Design the long top edge of a machine's roof, which also houses a status light. Datum: the outer face and the top edge of the wall below; y inward, z up.

- The wall is aluminium, 2.28 mm thick, and is welded to this part.
- Corner blocks stand at both ends, 1,547.2 mm apart. They fill y -4 to 21.4 and z 0 to 37, and the edge must continue them.
- Six ribs, 25.4 mm wide and 19.05 mm high, are welded on at y 21.4 with their tops at z 32. Ribs and roof pane load this part with about 40 N.
- A light strip and its cover need a channel 12 mm wide and 16 mm deep in the outer top edge.
- Leads enter that channel from inside the roof near both ends, through sleeves for a 6.5 mm hole.
- Painted; indoors; 600 a year.

The section is the same along the whole length and has a channel in it, which is what extrusion does well. 6063-T6 extrudes cleanly and welds to the wall and ribs. The bar is then only sawn to 1,547.2 mm and drilled.

The outline is 25.4 x 37 mm, in line with the corner blocks, with the 12 x 16 mm step taken out of the outer top edge. Behind the step the section is hollow with an even 3 mm wall. That keeps it light and gives the rib welds enough metal. The 40 N is small, and the wall below supports the bar along its length.

A 6.5 mm hole is drilled 12 mm from each end and 8 mm below the top. It passes through the inner wall and the channel's back wall in one stroke, so leads go straight from the roof space to the light.

CAD program (FreeCAD, mm):

```python
"""Long rim. x runs from the middle of its length and y from the wall's outer face; z runs from the wall's foot, 156.8 below the wall's top edge."""

import FreeCAD as App
import Part
from FreeCAD import Vector

RIGHT = Vector(1, 0, 0)
BACK = Vector(0, 1, 0)

HEIGHT = 1120
BEAM_Z = 850
BEAM_H = 76.2
ROOF = (795, 345)
ROOF_H = HEIGHT - BEAM_Z - BEAM_H
RIM_W = 25.4
RIM_H = 37
RIM_OUT = 4
RIM_WALL = 3
LIGHT = (12, 16)
WALL_H = ROOF_H - RIM_H
RIM_L = tuple(2 * (half + RIM_OUT - RIM_W) for half in ROOF)
LEAD_HOLE, LEAD_HOLE_D = (12, ROOF_H - 8), 6.5  # for the light's leads: from a rim's end, and height

length = RIM_L[0]


def bar_solid(inset):
    low, high = inset, RIM_H - inset
    front, back = inset, RIM_W - inset
    light_y, light_z = LIGHT[0] + inset, RIM_H - LIGHT[1] - inset
    outline = [
        (front, low),
        (back, low),
        (back, high),
        (light_y, high),
        (light_y, light_z),
        (front, light_z),
    ]
    points = [Vector(-length / 2, y - RIM_OUT, z + WALL_H) for y, z in outline]
    return Part.Face(Part.makePolygon(points + points[:1])).extrude(RIGHT * length)


bar = bar_solid(0).cut(bar_solid(RIM_WALL))

for x in (-length / 2 + LEAD_HOLE[0], length / 2 - LEAD_HOLE[0]):
    bar = bar.cut(Part.makeCylinder(LEAD_HOLE_D / 2, RIM_W, Vector(x, -RIM_OUT, LEAD_HOLE[1]), BACK))

result = bar
Part.show(result)
```
